Spray runs in round the push button of a washroom flush actuator and collects in a plastic well below it. Stop it from passing over the well's edge into the electronics.

Datum: the well's flat rim. Its mouth is 58.7 x 21.2 mm with 6.1 mm corners, and the rim is a flat land 3 mm wide all round. The cover's flat underside is 2 mm above the rim, with a tolerance of a few tenths. The button moves straight up and down through the middle with only 0.4 mm round it, so nothing may hang into the mouth.

The cover is held by two screws, both on one side of the well and up to about 50 mm from its rim, so the closing force must be low. It comes off for repairs and the seal should stay with the well. 40,000 a year.

With distant screws and a gap that varies by tenths, soft closed-cell foam is the right seal: it closes at low pressure and still touches when the gap is at its widest. Open cells would soak up the water and pass it on. Solid rubber would need far more force for the same movement.

The foam is 3 mm thick and is pressed to 2 mm, a squeeze of 33%. The ring reaches to the outer edge of the 3 mm land, but its inner edge is set back from the mouth by 0.8 mm, to 60.3 x 22.8 mm with 6.9 mm corners. An inner edge that followed the mouth exactly would leave no room for error: once cut and stuck on, the edge can be off by about 0.5 mm, and pressed foam bulges, so it could hang into the mouth and rub on the button. The set-back takes up the 0.5 mm and leaves 0.3 mm for the bulge. The ring is 2.2 mm wide, which can still be cut and handled on its backing.

It is cut from adhesive-backed sheet on a steel-rule die, a cheap tool for a flat outline. The adhesive keeps it on the well when the cover is lifted.

The model, in CadQuery:

```python
"""Well seal, not yet pressed. Its underside, on the well's rim, is z = 0; the middle of the mouth is at x = 0, y = -20."""

import cadquery as cq

BUTTON_W = 55.5
BUTTON_R = 4.5
BUTTON_D = 18
BUTTON_Y = -20
WELL_GAP = 1.6
WELL_SEAL_W = 3  # from the mouth to the ring's outer edge: the whole land
SET_BACK = 0.8  # keeps the ring's inner edge out of the mouth when it is stuck on askew and bulges
SEAL_T = 3


def button_plan(grow=0):
    return (
        cq.Workplane("XY")
        .center(0, BUTTON_Y)
        .rect(BUTTON_W + 2 * grow, BUTTON_D + 2 * grow)
        .extrude(SEAL_T)
        .edges("|Z")
        .fillet(BUTTON_R + grow)
    )


seal = button_plan(WELL_GAP + WELL_SEAL_W).cut(button_plan(WELL_GAP + SET_BACK))

result = seal
```
